The user of a UPS takes this part off to renew the battery pack, and it keeps the pack in at all other times. Datum: middle of the case's front bottom edge; x right, y back, z up, in mm. The front plate's face is y = 0.

1. The pack's front is at y = 0.3, x = -204.8 to -49.8, z = 1 to 74. The pack weighs 5 kg and leans on this part, with 50 N, when the case is carried front down.
2. The front plate has M3 threads at (x, z) = (-210.5, 64) and (-42, 24).
3. A pull tab sticks out of the pack at x = -157 to -97, z = 12 to 13.
4. Leads leave the pack at x = -158.5 to -142, above z = 63.
5. The joined plugs lie in front at x = -111 to -30, z = 42.5 to 77.5, y = -19 to -3.
6. A removable front leaves 23 mm ahead of the plate. Its snap arm and a peg enter slots in the plate at x = -213.2 to -207.8, between z = 16.7 and 50.4, and must stay free.
7. The bay needs some air.
8. A screwdriver at most, and no loose screws. 20,000 a year.

The tab, the leads and the plugs leave an L-shaped area free, and the retainer takes that shape. It is stamped from 1 mm galvanised steel and bent.

A bar crosses the pack from z = 15 to 40.5, which is 2 mm above the pull tab and 2 mm below the plugs. At the left it rises to z = 76.3 to reach the upper thread. That upright ends at x = -165, 6.5 mm clear of the leads. Below z = 57 the left edge steps in to x = -206.5, 1.3 mm clear of the slots for the front's arm and peg.

A flat strip this long would bow under the pack's 50 N, so the bar's long edges turn forward by 10 mm. The upper lip is also a ledge under the plugs.

Two 5.6 mm holes take pressed-in ferrules with captive M3 screws, so nothing drops when the part comes off. Twenty-four holes of 4 mm let the bay breathe.

CAD program (FreeCAD, mm):

```python
"""Retainer."""

import math

import FreeCAD as App
import Part
from FreeCAD import Vector

T = 1  # all steel sheet; bends have an inside radius of T
BUSH = (18, 0, 60)
BAY_XS = (-205, -49.5)
BAY_TOP = 74.3
BAY_X = sum(BAY_XS) / 2
PULL_Z = 12
CAPTIVES, RETAINER_STEP = [(-210.5, 64), (-42, 24)], -165
PLUG_W = 35
Y = Vector(0, 1, 0)
Z = Vector(0, 0, 1)


def flange(body, corner, out, up, width, height, t=T):
    """An edge flange with its reliefs; corner is the middle of the outside corner, from which height is measured."""
    section = App.Placement(corner, App.Rotation(out, up, out.cross(up), "XYZ")).toMatrix()
    relief = Part.makeBox(2.5 * t, t, width + 3, Vector(-2.5 * t, 0, -(width + 3) / 2))

    def point(x, y):
        return Vector(x, y, -width / 2)

    c = math.sqrt(0.5)
    profile = Part.Wire([
        Part.makeLine(point(-3 * t, 0), point(-2 * t, 0)),
        Part.Arc(point(-2 * t, 0), point(-2 * t + 2 * t * c, 2 * t - 2 * t * c), point(0, 2 * t)).toShape(),
        Part.makeLine(point(0, 2 * t), point(0, height)),
        Part.makeLine(point(0, height), point(-t, height)),
        Part.makeLine(point(-t, height), point(-t, 2 * t)),
        Part.Arc(point(-t, 2 * t), point(-2 * t + t * c, 2 * t - t * c), point(-2 * t, t)).toShape(),
        Part.makeLine(point(-2 * t, t), point(-3 * t, t)),
        Part.makeLine(point(-3 * t, t), point(-3 * t, 0)),
    ])
    angle = Part.Face(profile).extrude(Vector(0, 0, width))
    return body.cut(relief.transformed(section)).fuse(angle.transformed(section)).removeSplitter()


(screw_x, screw_z), (end, _), (left, right) = *CAPTIVES, BAY_XS
low, step, top = PULL_Z + 3, BUSH[2] - PLUG_W / 2 - 2, BAY_TOP + 2
outline = [
    (left - 1.5, low), (end + 6.5, low), (end + 6.5, step), (RETAINER_STEP, step), (RETAINER_STEP, top),
    (screw_x - 5.5, top), (screw_x - 5.5, screw_z - 7), (left - 1.5, screw_z - 7),
]
points = [Vector(x, 0, z) for x, z in outline]
plate = Part.Face(Part.makePolygon(points + points[:1])).extrude(Y * -T)
corners = [e for e in plate.Edges if abs(e.Vertexes[0].Y - e.Vertexes[-1].Y) > T / 2]
plate = plate.makeFillet(2, corners)
vents = [
    Part.makeCylinder(2, T, Vector(BAY_X + 8 * (i - 5.5), 0, (low + step) / 2 + 8 * (j - 0.5)), -Y)
    for i in range(12)
    for j in range(2)
]
plate = plate.cut(vents)  # the bay breathes
plate = flange(plate, Vector(BAY_X, 0, low), -Z, -Y, right - left - 8, 10)
plate = flange(plate, Vector((RETAINER_STEP + right) / 2, 0, step), Z, -Y, right - RETAINER_STEP - 10, 10)  # the plugs lie over this ledge
plate = plate.cut([Part.makeCylinder(5.6 / 2, T, Vector(x, 0, z), -Y) for x, z in CAPTIVES])

result = plate
Part.show(result)
```
